Small gearbox in a toy: this cluster gear sits between the second gear and the output gear, both acetal. Heights are along its axis from the case's mid-plane.

It turns on a fixed 2 mm steel pin between two 5 mm thrust pads at ±8.1 mm. The second gear's axis is 16 mm away; its pinion has 16 teeth of module 0.5, from −2 to 2.75 mm, and its own wheel, 25 mm over the tips, passes from 2.75 to 6.25 mm. The output gear's axis is 18.9 mm away on the opposite side: 45 teeth of module 0.6, from −7.7 to −2.1 mm, with an 11.2 mm hub above them. The output turns at 11 rpm. If the motor stalls against a stop, the output carries 0.6 N m for up to two seconds. Greased, indoors. 40,000 a year.

The centre distances settle the teeth: 16 mm at module 0.5 leaves 48 for the wheel, and 18.9 mm at module 0.6 leaves 18 for the pinion. The stages are 3 and 2.5 to 1.

Both mates are acetal, so I mould this one in PA6; unlike plastics wear less on each other.

The pinion is the weak place. A stall puts 0.6 / 0.0135 = 44 N on a tooth, about 43 MPa at the root over the 5.6 mm mesh. Dry nylon has room for that, damp nylon little, so a stall test is needed. That figure presumes rounded tooth roots; at sharp corners nylon cracks first. So the roots have a radius, 0.2 mm on the pinion and 0.1 mm on the wheel, which still clear the mates' tips.

The second gear's wheel comes within 3.5 mm of this axis, so on that side only a hub about 4.5 mm thick continues to the pad. The wheel is 3.5 mm wide and cored 0.9 mm from each face, which leaves a 1.7 mm web and keeps the rim from sinking. The gate is on the pinion's end, outside the thrust pad. The 2.12 mm bore runs free, and each end has 0.2 mm of play.

The part in CadQuery (millimetres):

```python
"""Third gear."""

import math
import cadquery as cq

FINE = 0.5
COARSE = 0.6
BACKLASH = 0.1
FINE_ROOT = 0.1  # radii at the roots of the teeth, where nylon would crack from a sharp corner
COARSE_ROOT = 0.2
WHEEL_TEETH = 48
LAST_TEETH = 18
PIN_D = 2
GEAR_HALF = 7.9


def tan(degrees):
    return math.tan(math.radians(degrees))


def teeth(module, count, phase, corner, backlash=BACKLASH):
    """An involute gear's outline, with a tooth at the angle phase; corner is the radius at the teeth's roots."""
    pitch = module * count / 2
    base, tip, root = pitch * math.cos(math.radians(20)), pitch + module, pitch - 1.25 * module
    involute = lambda r: math.tan(a := math.acos(min(base / r, 1))) - a
    half = lambda r: (math.pi * module - backlash) / (4 * pitch) + involute(pitch) - involute(r)
    at = lambda r, a: (r * math.cos(a), r * math.sin(a))
    start, step = max(base, root), 2 * math.pi / count
    middle = (start + tip) / 2
    outline = cq.Workplane("XY").moveTo(*at(root, math.radians(phase) - half(start)))
    for k in range(count):
        a = math.radians(phase) + k * step
        if start > root:
            outline = outline.lineTo(*at(start, a - half(start)))
        outline = (
            outline.threePointArc(at(middle, a - half(middle)), at(tip, a - half(tip)))
            .lineTo(*at(tip, a + half(tip)))
            .threePointArc(at(middle, a + half(middle)), at(start, a + half(start)))
        )
        if start > root:
            outline = outline.lineTo(*at(root, a + half(start)))
        outline = outline.lineTo(*at(root, a + step - half(start)))
    sharp = cq.Face.makeFromWires(outline.close().val())
    return sharp.fillet2D(corner, [v for v in sharp.Vertices() if math.hypot(v.X, v.Y) < root + 0.01])


wheel = teeth(FINE, WHEEL_TEETH, 180 / WHEEL_TEETH - 90, FINE_ROOT)
wheel_z = (-1.6, 1.9)
pinion = teeth(COARSE, LAST_TEETH, 90, COARSE_ROOT)
pinion_z = (-GEAR_HALF, -1.6)
web = (6.5, 9.8)

gear = cq.Workplane(obj=wheel).extrude(wheel_z[1] - wheel_z[0]).translate((0, 0, wheel_z[0]))
gear = gear.union(cq.Workplane(obj=pinion).extrude(pinion_z[1] - pinion_z[0]).translate((0, 0, pinion_z[0])))

boss_z = sum(wheel_z) / 2
boss_long = GEAR_HALF - boss_z
gear = gear.union(
    cq.Workplane("XY", origin=(0, 0, boss_z))
    .circle(4.4 / 2 + boss_long * tan(1))
    .extrude(boss_long, taper=1)
)

for z, s in zip(wheel_z, (1, -1)):
    gear = gear.cut(
        cq.Workplane("XZ")
        .polyline([(web[0], z - s), (web[1], z - s), (web[1] - 0.2, z + s * 0.9), (web[0] + 0.2, z + s * 0.9)])
        .close()
        .revolve(360, (0, 0, 0), (0, 1, 0))
    )

result = gear.cut(cq.Workplane("XY").circle((PIN_D + 0.12) / 2).extrude(10, both=True))
```
